Each gripper has two of these sliding jaws, 3,000 a year. A jaw runs 10 mm outward in a greased aluminium T-slot, 27.4 x 12.5 mm with a 15 mm neck. Heights are from the slot's floor, lengths from the gripper's centre when closed. The guide ends at 50 mm, and a lid lies 19.5 mm high over the middle. A wedge drives the jaw by a wing sloping inward and up at 45 degrees: 11 mm wide, 3 mm thick, on a 5 mm web, its lower face meeting the floor at 16.4 mm. The web stands on the wedge's body, also 11 mm wide, whose slanted face meets the floor at 10.7 mm; below the body is a 12 mm round stem, which rises into the slot as the jaws open. The wing is inserted from above. Top jaws sit 16.5 mm high, on M6 screws at 24 and 44 mm, with an 8 mm key and a 6 mm pin at 34 mm. A dovetailed switching cam, 4.6 mm high, slides in underneath from 32 mm outward, set by an M2 screw and a 3 mm spring. The wing pulls down with 1,182 N; the grip is 850 N at 33.5 mm.

Wear decides the material: 16MnCr5, case-hardened to 0.4 mm, ground outside and blackened. The T is 27.34 mm wide, 0.06 mm less than the slot, and 49.75 mm long, so 39.75 mm stays guided when open. Eight shallow pockets in the sole hold grease.

The wing runs in a slanted T-slot with 0.15 mm of play. No grinding wheel reaches into it, so it is milled to size before hardening. Its walls in the neck are only 1.65 mm thick, which makes hardening the delicate step. A step at the inner top end lets the wing drop onto the hook, and a slot in the sole blunts the hook's thin lower end.

Outside 17.5 mm the top is lowered to the 16.5 mm seat, with a cross groove 3 mm deep for the key and a pressed-in pin. The cam's dovetail is open at the outer end, so the cam can be set with the top jaws on.

CAD program (CadQuery, mm):

```python
"""Base jaw."""

from math import radians, tan
import cadquery as cq

DRILL_POINT = 140
GUIDE_L = 100
EDGE = 0.3
SLOT_W = 27.4
SLOT_H = 12.5
NECK_W = 15
STEM_D = 12
BASE_FACE = cq.Plane(origin=(0, 0, 0), xDir=(1, 0, 0), normal=(0, 0, -1))
WEDGE_ANGLE = 45
ROOT_FACE, HOOK_FACE, ROOF_FACE = 7.6, 11.6, 14.6
WEDGE_L = 33
WEDGE_W = 11
WEB_W = 5
JAW_PLAY, NECK_PLAY = 0.06, 0.3  # ground to suit the coated slot, 0.03 of play is left
WING_PLAY, WEDGE_GAP = 0.15, 0.2  # the wing's slot is milled to size; the play allows for hardening
MOUTH_X, MOUTH_Z = 2.4, 15.4  # a step under the top plate, through which the wing drops onto the hook
HEEL_X, HEEL_SLOT, HEEL_DEPTH = 17.7, (15.4, 4), 0.8  # a slot in the sole blunts the hooks' lower ends
JAW_START, JAW_END = 0.25, GUIDE_L / 2
JAW_H, SEAT_H, STEP_X = 19.2, 16.5, 17.5
JAW_CHAMFER = 0.8
NECK_R, JAW_LEAD_IN = 0.5, 1
SOLE_GREASE = dict(spots=[(x, y) for x in range(6, 37, 10) for y in (-10, 10)], d=4, depth=0.5)  # grease pockets
KEY_X, KEY_W, KEY_DEPTH, JAW_PITCH = 34, 8, 3, 20
JAW_SPOTS = [(KEY_X - JAW_PITCH / 2, 0), (KEY_X + JAW_PITCH / 2, 0)]
JAW_THREADS = dict(spots=JAW_SPOTS, d=5, depth=9.8, thread=6, tapped=8.2, mouth=6.6)
CENTRING_PIN, PIN_SINK = (6, 8), 0.5
PIN_SEAT = dict(spots=[(KEY_X, 0)], d=CENTRING_PIN[0], depth=CENTRING_PIN[1] + PIN_SINK - KEY_DEPTH, mouth=6.6)  # N7 for an ISO 2338 m6 pin
PIN_VENT = dict(spots=PIN_SEAT["spots"], d=3, depth=10)
DOVETAIL_W, DOVETAIL_H, DOVETAIL_ANGLE, DOVETAIL_X = 14, 4.8, 60, 32.1
SPRING_ROOM_W, SPRING_ROOM_X, SPRING_ROOM_R, SETTER_Z = 8, 25, 2.1, 2.8
SETTER_FACE = cq.Plane.YZ(origin=(SPRING_ROOM_X, 0, 0))
SETTER_THREAD = dict(spots=[(0, SETTER_Z)], d=1.6, depth=9.4, thread=2, tapped=8.3)


def drill(face, spots, d, depth, thread=0, tapped=0, mouth=0, flat=False):
    """The tool that cuts a set of equal holes into a face."""
    r = d / 2
    top_r = max(thread, d) / 2
    profile = [(0, 0)]
    if mouth:
        profile += [(mouth / 2, 0), (top_r, top_r - mouth / 2)]
    else:
        profile += [(top_r, 0)]
    if thread:
        profile += [(top_r, -tapped), (r, -tapped)]
    tip = 0 if flat else r / tan(radians(DRILL_POINT / 2))
    profile += [(r, -depth), (0, -depth - tip)]
    hole = cq.Workplane("XZ").polyline(profile).close().revolve(360, (0, 0, 0), (0, 1, 0)).val()
    return cq.Workplane(face).pushPoints(spots).eachpoint(lambda loc: hole.moved(loc), True)


def block(x0, x1, width, z0, z1):
    """A block that is centred across Y."""
    return cq.Workplane("XY", origin=(x0, 0, z0)).box(x1 - x0, width, z1 - z0, centered=(False, True, False))


def mirrored(half):
    """A whole outline from its right half."""
    return half + [(-a, b) for a, b in reversed(half)]


def slant(near, far, width):
    """A band that runs along the wedge's slope, between two distances from the origin."""
    return block(-WEDGE_L, WEDGE_L, width, near, far).rotate((0, 0, 0), (0, 1, 0), WEDGE_ANGLE)


def dovetail_half(z):
    """Half the width of the cam's dovetail at a height above the slot's floor."""
    return DOVETAIL_W / 2 - (DOVETAIL_H - z) / tan(radians(DOVETAIL_ANGLE))


def nosed(start, half, nose):
    """An outline from start to the jaw's end, with its two inner corners cut off."""
    return [(start, nose - half), (start + nose, -half), (JAW_END, -half), (JAW_END, half), (start + nose, half), (start, half - nose)]


half, neck, low, high = (SLOT_W - JAW_PLAY) / 2, (NECK_W - NECK_PLAY) / 2, JAW_PLAY / 2, SLOT_H - JAW_PLAY / 2
tee = mirrored([(half - JAW_CHAMFER, low), (half, low + JAW_CHAMFER), (half, high - JAW_CHAMFER), (half - JAW_CHAMFER, high), (neck, high), (neck, JAW_H)])
jaw = (
    cq.Workplane("YZ")
    .polyline(tee).close()
    .extrude(JAW_END)
    .edges("|X")
    .edges(cq.selectors.BoxSelector((0, -neck - 0.1, high - 0.1), (JAW_END, neck + 0.1, high + 0.1)))
    .fillet(NECK_R)
)
# The base jaw from above, with the lead-ins at its inner end
jaw = jaw.intersect(cq.Workplane("XY").polyline(nosed(JAW_START, half, JAW_LEAD_IN)).close().extrude(JAW_H))

# Seat and cross groove for the top jaw
jaw = (
    jaw.cut(block(STEP_X, JAW_END, NECK_W, SEAT_H, JAW_H))
    .cut(block(KEY_X - KEY_W / 2, KEY_X + KEY_W / 2, NECK_W, SEAT_H - KEY_DEPTH, SEAT_H))
    .edges("|Y")
    .edges(cq.selectors.BoxSelector((KEY_X - KEY_W, -1, SEAT_H - EDGE), (KEY_X + KEY_W, 1, SEAT_H + EDGE)))
    .chamfer(EDGE)
    .cut(drill(cq.Plane.XY(origin=(0, 0, SEAT_H)), **JAW_THREADS))
    .cut(drill(cq.Plane.XY(origin=(0, 0, SEAT_H - KEY_DEPTH)), **PIN_SEAT, flat=True))
    .cut(drill(cq.Plane.XY(origin=(0, 0, SEAT_H - KEY_DEPTH)), **PIN_VENT))
)

# Slanted T-slot for the wedge's wing
jaw = (
    jaw.cut(slant(-1, ROOT_FACE + WEDGE_GAP, STEM_D + 2 * WEDGE_GAP))
    .cut(slant(0, HOOK_FACE, WEB_W + 2 * WEDGE_GAP))
    .cut(slant(HOOK_FACE - WING_PLAY / 2, ROOF_FACE + WING_PLAY / 2, WEDGE_W + 2 * WEDGE_GAP))
    .cut(block(0, MOUTH_X, NECK_W, MOUTH_Z, JAW_H))
    .cut(cq.Workplane("XY").center(HEEL_X, 0).slot2D(*HEEL_SLOT, 90).extrude(HEEL_DEPTH))
    .cut(drill(BASE_FACE, **SOLE_GREASE, flat=True))
)

# Dovetail for the cam, and the room for its spring
flank = [(dovetail_half(0), 0), (DOVETAIL_W / 2, DOVETAIL_H)]
spring_room = (
    block(SPRING_ROOM_X, SPRING_ROOM_X + JAW_END, SPRING_ROOM_W, 0, DOVETAIL_H)
    .edges("|Z")
    .fillet(SPRING_ROOM_R)
)
jaw = (
    jaw.cut(cq.Workplane("YZ", origin=(DOVETAIL_X, 0, 0)).polyline(mirrored(flank)).close().extrude(JAW_END))
    .cut(cq.Workplane(obj=cq.Solid.makeCone(dovetail_half(0), DOVETAIL_W / 2, DOVETAIL_H, cq.Vector(DOVETAIL_X, 0, 0))))
    .cut(spring_room)
    .cut(drill(SETTER_FACE, **SETTER_THREAD))
)

result = jaw
```
